A 1.5 m humanoid robot has an upright metal spine. This crosspiece joins the spine to the back of the chest, and the robot is hung by its middle.

Datum: the centre of the crosspiece; x to the side, y to the back.
- The spine's rear face is at y = −10. The chest's two mounting bosses, 14 mm across with M5 threads, end at y = +10 and x = ±80.
- A 16 mm lifting post ends at y = +10, x = 0. An M5 bolt from the front passes through spine and crosspiece into it.
- Chest, arms and head hang on the two outer points, about 60 N together. The robot's whole 141 N pulls on the post, 46 mm behind the crosspiece.
- The shoulder drives' brackets begin at x = ±135.
- Printed packing can be pushed in from an end if the bolts would crush the part.
- 10 a year, used in dry rooms.

The gap between spine and bosses is 20 mm, so a standard 20 × 20 mm square section fills it with no machining on its faces. I take 6063-T6 tube with a 2 mm wall, sawn to 190 mm. That leaves 15 mm beyond each outer bolt and 40 mm to each bracket.

Each outer bolt carries 30 N at 80 mm from the middle, which is 2.4 N m. The tube's section modulus is about 790 mm³, so the stress is 3 MPa. A solid bar would add weight for nothing.

The lifting post is the harder load: 141 N at 46 mm tips it with 6.5 N m against the tube's rear wall. The bolt's clamping could also bow the 2 mm walls, so the tube relies on packing at the bolts.

Three 5.5 mm holes go straight through from front to back, at −80, 0 and 80 mm. They are drilled in a jig, so that all three line up with the chest and the spine.

The part in FreeCAD (millimetres):

```python
"""Shoulder beam."""

import FreeCAD as App
import Part
from FreeCAD import Vector

M5_CLEAR = 5.5
TUBE = 20
TUBE_WALL = 2
BEAM_HALF = 95
BEAM_BOLTS = (-80, 0, 80)


def holes(d, spots, way, depth):
    """Holes from the spots along way."""
    return [Part.makeCylinder(d / 2, depth, Vector(*p), Vector(*way)) for p in spots]


def make_shoulder_beam():
    bore = TUBE - 2 * TUBE_WALL
    beam = Part.makeBox(2 * BEAM_HALF, TUBE, TUBE, Vector(-BEAM_HALF, -TUBE / 2, -TUBE / 2))
    beam = beam.cut(Part.makeBox(2 * BEAM_HALF, bore, bore, Vector(-BEAM_HALF, -bore / 2, -bore / 2)))
    return beam.cut(holes(M5_CLEAR, [(x, -TUBE / 2, 0) for x in BEAM_BOLTS], (0, 1, 0), TUBE))


result = make_shoulder_beam()
Part.show(result)
```
